A plastic cap closes the slanted end of a robot joint, and fitters open it often. This seal lies between the two.
- Housing rim: an upright barrel of 43.5 mm outer radius, wall about 2.5 to 3.3 mm, cut at 21° to the level
- Cap: a ledge parallel to the rim, 2 mm above it when the cap's screws bottom; a lip outside it at 44.0 mm radius from the barrel's axis
- The cap's three screws give little force, and the cap must not bow
- Dust and splashing water, 0 to 50 °C
- 4,000 a year

The gap is fixed at 2 mm by screws that bottom, so the seal has to be soft enough to fill it without bending the cap. Closed-cell EPDM foam, 3 mm thick, is squeezed by 1 mm, a third of its height. Solid rubber would push back much harder for the same squeeze.

A barrel cut at 21° has an elliptical rim, so a round ring would not follow it. The outline is an ellipse whose long axis is the short one divided by cos 21°: 93.6 × 87.4 mm. Seen along the barrel, its outer edge lies at 43.7 mm, just inside the cap's lip. The band is 3.1 mm wide on the short axis and covers nearly all of the rim's wall.

The piece is flat with square edges, so a steel-rule die cuts it from sheet in one stroke and needs no mould.

The model, in build123d:

```python
"""Large cap gasket, drawn flat and not squeezed: z = 0 is the face on the housing's rim, z is square to that rim and not along the barrel, and x is the long axis."""

from dataclasses import dataclass
from math import cos, radians, sin, tan
from build123d import *

SHOULDER_OFFSET = 119.85
GAP = 1
SOCKET_WALL = 4
SHELL = 2.5
BEARING_SINK = 0.5
CASE_FLANGE = 3
SCREW_HOLD = {2.5: 5, 3: 5.5}
STATOR_START = 9
CUP_SCREWS = 6
PLATE_DEPTH = 7
PLATE_FLANGE = 3
BOARD = 1.6
BOARD_POST = 10
GUARD_POST = 8
GUARD = 1
SLEEVE_TOP = 7
TIE = 2.5
GUIDE_LIP = 1.2
GUIDE_LENGTHS = {"Long": 22.5, "Short": 15}
MAGNET_RING_GAP = 0.5
TUBE_ABOVE_BOARD = 6
CAP_FLOOR = 1.7
GASKET = 3
GASKET_WIDTH = 3.1


@dataclass(frozen=True)
class Size:
    """One size of joint. Its axis is z, with the cap above and the output below; the side port looks along +x."""

    name: str
    r: float  # barrel
    out: float  # from the port's axis to the output end
    port: float  # from the joint's axis to the port's mouth
    top: float  # crown of the cap
    rim: float  # the slanted rear end, on the axis
    slant: float
    blend: float
    crown_edge: float
    band: float  # width of the flat ring, and depth of the socket
    couplers: int
    post_r: float
    post_angle: float
    cap_post: int
    screw: float
    screws: int  # in the output bearing's outer ring
    gear_screws: int  # in the circular spline, as its maker drills it, and in the output flange
    bearing_screw: int
    long_screw: int
    short_screw: int
    cross_d: float  # crossed roller bearing
    cross_w: float
    race_d: float
    pilot_d: float
    outer_circle: float
    flange_circle: float
    gear: int  # strain wave gear
    spline_d: float
    spline_w: float
    spline_circle: float
    cup_d: float
    cup_l: float
    cup_sink: float  # its boss lies this deep in the bearing's inner ring
    cup_boss: tuple  # across, thick, bore
    cup_screw: tuple  # thread, length, circle
    cup_dowel: tuple  # across, long, circle
    stator_d: float  # frameless motor
    stator_l: float
    stator_bore: float
    rotor_bore: float
    brake_spring: tuple  # strip, nested turns, free height, newtons as fitted

    socket_r = property(lambda j: j.r - SOCKET_WALL)
    sleeve_r = property(lambda j: j.stator_d / 2 + SHELL)
    flange_floor = property(lambda j: j.band / 2 - BEARING_SINK)
    z_flange = property(lambda j: BEARING_SINK - j.out)
    z_cup = property(lambda j: j.z_flange + j.cross_w)
    z_case = property(lambda j: j.z_cup + CASE_FLANGE)
    z_boss = property(lambda j: j.z_cup - j.cup_sink)
    z_gear = property(lambda j: j.z_boss + j.cup_l)
    z_plate = property(lambda j: j.z_gear + STATOR_START + j.stator_l + 0.5 + PLATE_DEPTH)
    z_sleeve = property(lambda j: j.z_plate - PLATE_FLANGE)
    z_board = property(lambda j: j.z_plate + BOARD_POST)
    z_guard = property(lambda j: j.z_board + BOARD + GUARD_POST)
    z_cap_seat = property(lambda j: j.z_guard + GUARD + j.cap_post + CAP_FLOOR)
    case_length = property(lambda j: j.z_gear - j.spline_w - j.z_cup)
    ring_grip = property(lambda j: j.bearing_screw - SCREW_HOLD[j.screw] - CASE_FLANGE)
    rim_rise = property(lambda j: j.r * tan(radians(j.slant)))
    rim_plane = property(lambda j: Plane(Pos(0, 0, j.rim) * Rot(0, -j.slant, 0)))
    mouth = property(lambda j: Pos(j.port, 0, 0) * Rot(0, 90, 0))
    post_angles = property(lambda j: (j.post_angle, 180, -j.post_angle))
    posts = property(lambda j: [polar(j.post_r, a) for a in j.post_angles])
    ring_screws = property(lambda j: circle_of(j.outer_circle, j.screws, 180 / j.screws))
    spline_screws = property(lambda j: circle_of(j.spline_circle, j.gear_screws))
    flange_screws = property(lambda j: circle_of(j.flange_circle, j.gear_screws))
    case_dowel = property(lambda j: (j.outer_circle / 2, 0))
    cup_screws = property(lambda j: circle_of(j.cup_screw[2], CUP_SCREWS))
    cup_dowels = property(lambda j: circle_of(j.cup_dowel[2], 2, 90))
    lead_way = property(lambda j: (j.stator_d / 2 + 1.5, 0))
    board_r = property(lambda j: j.r - 3.7)
    plug_y = property(lambda j: j.board_r - (9.5 if j is LARGE else 7))
    board_flat = property(lambda j: j.r - 9.5)
    tube_length = property(lambda j: j.z_board + BOARD + TUBE_ABOVE_BOARD - j.z_flange + j.flange_floor)
    guide = property(lambda j: "Long" if j is LARGE else "Short")
    z_neck = property(lambda j: j.z_guard + SLEEVE_TOP - TIE / 2)
    z_guide_tie = property(lambda j: j.z_flange - j.flange_floor - GUIDE_LENGTHS[j.guide] + GUIDE_LIP + TIE / 2)
    tube_shoulder = property(lambda j: j.tube_length - TUBE_ABOVE_BOARD + MAGNET_RING_GAP)


LARGE = Size("Large", r=43.5, out=SHOULDER_OFFSET - 61 - GAP, port=61, top=58, rim=35, slant=21, blend=8, crown_edge=8,
             band=8, couplers=10, post_r=35, post_angle=52, cap_post=12, screw=3, screws=8, gear_screws=16, bearing_screw=16, long_screw=12, short_screw=8,
             cross_d=80, cross_w=13, race_d=63, pilot_d=12, outer_circle=72, flange_circle=52,
             gear=17, spline_d=60, spline_w=6.5, spline_circle=54, cup_d=44, cup_l=26.5, cup_sink=4.5,
             cup_boss=(27.2, 3, 10), cup_screw=(5, 10, 19), cup_dowel=(3, 8, 21.5),
             stator_d=60, stator_l=24, stator_bore=38, rotor_bore=28, brake_spring=(0.3, 2, 2.5, 156))


def polar(r, angle):
    return r * cos(radians(angle)), r * sin(radians(angle))


def circle_of(d, count, start=0):
    return [polar(d / 2, start + 360 * k / count) for k in range(count)]


j = LARGE

with BuildPart() as piece:
    with BuildSketch():
        for r, mode in ((j.r + 0.2, Mode.ADD), (j.r + 0.2 - GASKET_WIDTH, Mode.SUBTRACT)):
            Ellipse(r / cos(radians(j.slant)), r, mode=mode)
    extrude(amount=GASKET)

result = piece.part
```
